A welding robot's turning upper part must be caught at both ends of its swing. An 18 mm pin hangs from it on a 192 mm radius and meets this part, which stands on an iron post. Heights count from the post's top. The post has a well 26 mm deep, with room for a lean of about 40° either way, and in its floor a reamed 18 mm hole, 26 mm deep. The hanging pin's lower end passes at +5 mm, the turning part's underside at +23 mm. A urethane cap with a 1 mm end and an 8 mm hole in it goes over the top. A run-away brings 305 J. The drive's peak of 6.4 kN mustn't fold the part, but it must give below 15 kN, before the iron does. Depots pull bent ones out upward. 400 a year.

The part has to bend, so it is turned from S355 and left soft. It is 72 mm long: 26 in the hole, 26 free in the well and 20 above the post, which leaves 2 mm over the cap.

The two pins overlap by 15 mm, so the blow first lands about 38.5 mm above the well's floor. Over 16 mm thick, S355 is sure of 345 MPa. The plastic moment is 18³/6 × 345 = 335 N m, and the pin starts to fold at about 8.7 kN at minimum yield. As it leans away, the hanging pin bears with its lower end alone, 31 mm above the floor, and the force rises to 335 / 0.031 = 10.8 kN, and to more as the steel hardens. That lies above the drive's 6.4 kN and below 15. A tempered steel of 900 MPa would hold to 23 kN and break the post first. Its surface does yield from about 5 kN, so a pin that has been leaned on needs a look.

Folding through 40° takes 234 J at minimum yield. Hardening should cover the rest of the 305 J, which a test must show. That asks for a mean moment of 305 / 0.698 = 437 N m, or about 14 kN at 31 mm, so the test must also show that the force stays below 15 kN.

The shank is 0.035 mm over 18 for a press fit, with a 1 mm lead-in. An M8 thread, 14 mm deep in the top, takes the puller through the cap's hole.

The model, in CadQuery:

```python
"""Crash pin."""

import cadquery as cq

PITCH = {3: 0.5, 4: 0.7, 5: 0.8, 6: 1, 8: 1.25, 10: 1.5, 12: 1.75}

PIN_PRESS = 0.035  # s6 in a reamed hole
STOP_PULLER = (8, 14)
CRASH_PIN = (18, 72)


def pin(size):
    """From its outer end."""
    d, length = size
    return (
        cq.Workplane("XY")
        .circle((d + PIN_PRESS) / 2)
        .extrude(-length)
        .faces("<Z").chamfer(1)
        .faces(">Z").chamfer(0.5)
    )


d, depth = STOP_PULLER
pitch = PITCH[d]  # tapped
drill = d - pitch
drill_depth = depth + 2 * pitch

result = (
    pin(CRASH_PIN)
    .faces(">Z")
    .workplane()
    .cboreHole(drill, d, depth, drill_depth)
)
```
